- Rear panel of a small two-wheeled robot's box. It also holds up a backrest and carries an anti-tip roller.
- Datum: y to the left of centre, z up from the floor.
- Box: width 122, floor rebate bottom z 26, top z 72. The floor's rear edge has a notch in the middle, 40 wide and 3 deep, where the panel can pass down. Side walls enter the inner face by 1 mm at y ±58 to ±61.
- Backrest: stands at z 72 against the inner face. Its bare glue area spans y ±42.5 from z 90.5 up; two 3 mm pins at y ±25, z 104.
- Roller: 8 diameter, 6 wide, on a 2 × 20 pin; axis at z 6.
- Circuit board: supports for 3.2 mm holes at y −52 and 36, z 32 and 64, and at y −5, z 64.
- Charging jack: M8 at y 49.5, z 37. The electronics need an air outlet.
- Loads: 55 N down through the backrest; up to 58 N up at the roller, a hand's 50 N and the model's own 8 N, when the hand rests on an armrest about as far behind the axle as the roller.
- 10 a year.

Backrest, box and roller all meet in one plane, so one routed 3 mm PVC panel can serve all three and no brackets are needed.

Above the box an upstand 104 mm wide and 40 mm high laps the backrest. It covers 85 × 21.5 mm of the bare area, about 1,800 mm² of glue, and two 3.1 mm holes take the pins.

Below, a heel 30 mm wide ends 3.5 mm above the floor. The roller turns in a slot 6.6 mm wide that is open at the bottom. Its pin is glued in a groove 2.1 mm deep in the inner face. Only 0.9 mm of sheet is left behind the pin, but the roller's push is upward, in the plane of the wall, so the groove's side takes it. Heel and upstand have 3 mm radii at their roots.

Four upright 14 × 3 mm slots let the warm air out.

The part in OpenSCAD (millimetres):

```openscad
// Rear wall, drawn flat: x runs to the left of centre, y up from the floor, and the outer face lies on z = 0.

$fn = 96;
eps = 0.01;

SHEET = 3;
BOX_W = 122;
CLEAR = 24;
WALL_H = 45;
FLOOR = CLEAR + SHEET;
BOX_TOP = FLOOR + WALL_H;
SIDE = BOX_W / 2;
INNER = SIDE - SHEET;
UPSTAND_W = 104;  // the rear wall laps the backrest
UPSTAND_H = 40;
UPSTAND_R = 3;
REBATE = 1;
WALL_FOOT = FLOOR - REBATE;
HEEL_W = 30;  // the rear wall ends in a heel whose anti-tip roller, clear of the floor, stops a backward pitch at 4 degrees
HEEL_FOOT = 3.5;
ROLLER_D = 8;
ROLLER_W = 6;
ROLLER_GAP = 2;
ROLLER_PLAY = 0.3;
ROLLER_PIN_D = 2;  // its pin is glued in a groove of the wall's inner face
ROLLER_PIN_L = 20;
PIN_GROOVE = 2.1;
ROLLER_Z = ROLLER_GAP + ROLLER_D / 2;
VENT_W = 3;  // outlets for the box's warm air
VENT_L = 14;
REAR_VENTS = [for (y = [-52, -45, 45, 52]) [y, 53.5]];
INSIDE_R = 2;
DOWEL_HOLE = 3.1;
DOWEL_Y = 25;
UPSTAND_DOWEL_Z = BOX_TOP + UPSTAND_H - 8;
SPACER_HOLE = 3.2;
JACK_Y = 49.5;  // 5.5 x 2.1 panel socket, M8
JACK_Z = 37;
JACK_HOLE = 8.2;
CARRIER_L = 96;
CARRIER_W = 40;
CARRIER_RIM = 4;
CARRIER_Y = -8;
CARRIER_Z = 48;
MIDDLE_SPACER = 3;

function corners(middle, length, width) =
    [for (i = [-1, 1], j = [-1, 1]) middle + [i * length / 2, j * width / 2]];

CARRIER_HOLES = concat(
    corners([0, 0], CARRIER_L - 2 * CARRIER_RIM, CARRIER_W - 2 * CARRIER_RIM),
    [[MIDDLE_SPACER, CARRIER_W / 2 - CARRIER_RIM]]
);
CARRIER_SPACERS = [for (p = CARRIER_HOLES) [CARRIER_Y, CARRIER_Z] + p];
UPSTAND_DOWELS = [for (i = [-1, 1]) [i * DOWEL_Y, UPSTAND_DOWEL_Z]];

// A rectangle centred on x, from y = low to y = high.
module band(width, low, high) {
    translate([-width / 2, low]) square([width, high - low]);
}

// The corners of the upstand and the heel are rounded; the box's own corners, cut at its width, stay sharp.
module outline() {
    intersection() {
        offset(r = UPSTAND_R) offset(delta = -UPSTAND_R)
            offset(r = -UPSTAND_R) offset(delta = UPSTAND_R)
                union() {
                    band(BOX_W + 4 * UPSTAND_R, WALL_FOOT, BOX_TOP);
                    band(UPSTAND_W, WALL_FOOT, BOX_TOP + UPSTAND_H);
                    band(HEEL_W, HEEL_FOOT, BOX_TOP);
                }
        band(BOX_W, 0, BOX_TOP + UPSTAND_H + 1);
    }
}

module roller_slot() {
    translate([0, ROLLER_Z])
        offset(r = INSIDE_R)
            square([ROLLER_W + 2 * ROLLER_PLAY - 2 * INSIDE_R, ROLLER_D], center = true);
}

module vent() {
    hull()
        for (i = [-1, 1])
            translate([0, i * (VENT_L - VENT_W) / 2]) circle(d = VENT_W);
}

// Where the side walls enter an end wall.
module end_rebates() {
    for (i = [0, 1])
        mirror([i, 0, 0])
            translate([INNER, 0, SHEET - REBATE])
                cube([SHEET + eps, BOX_TOP + eps, REBATE + eps]);
}

module groove_end() {
    r = ROLLER_PIN_D / 2;
    rotate_extrude()
        polygon(concat(
            [[0, 0]],
            [for (a = [-90 : 5 : 0]) [PIN_GROOVE / 2 - r + r * cos(a), r + r * sin(a)]],
            [[PIN_GROOVE / 2, PIN_GROOVE + eps], [0, PIN_GROOVE + eps]]
        ));
}

module groove() {
    hull()
        for (i = [-1, 1])
            translate([i * ROLLER_PIN_L / 2, ROLLER_Z, SHEET - PIN_GROOVE]) groove_end();
}

module holes(places, d) {
    for (p = places)
        translate([p[0], p[1], -eps]) cylinder(d = d, h = SHEET + 2 * eps);
}

difference() {
    linear_extrude(SHEET)
        difference() {
            outline();
            roller_slot();
            for (p = REAR_VENTS) translate(p) vent();
        }
    end_rebates();
    groove();
    holes(CARRIER_SPACERS, SPACER_HOLE);
    holes(UPSTAND_DOWELS, DOWEL_HOLE);
    holes([[JACK_Y, JACK_Z]], JACK_HOLE);
}
```
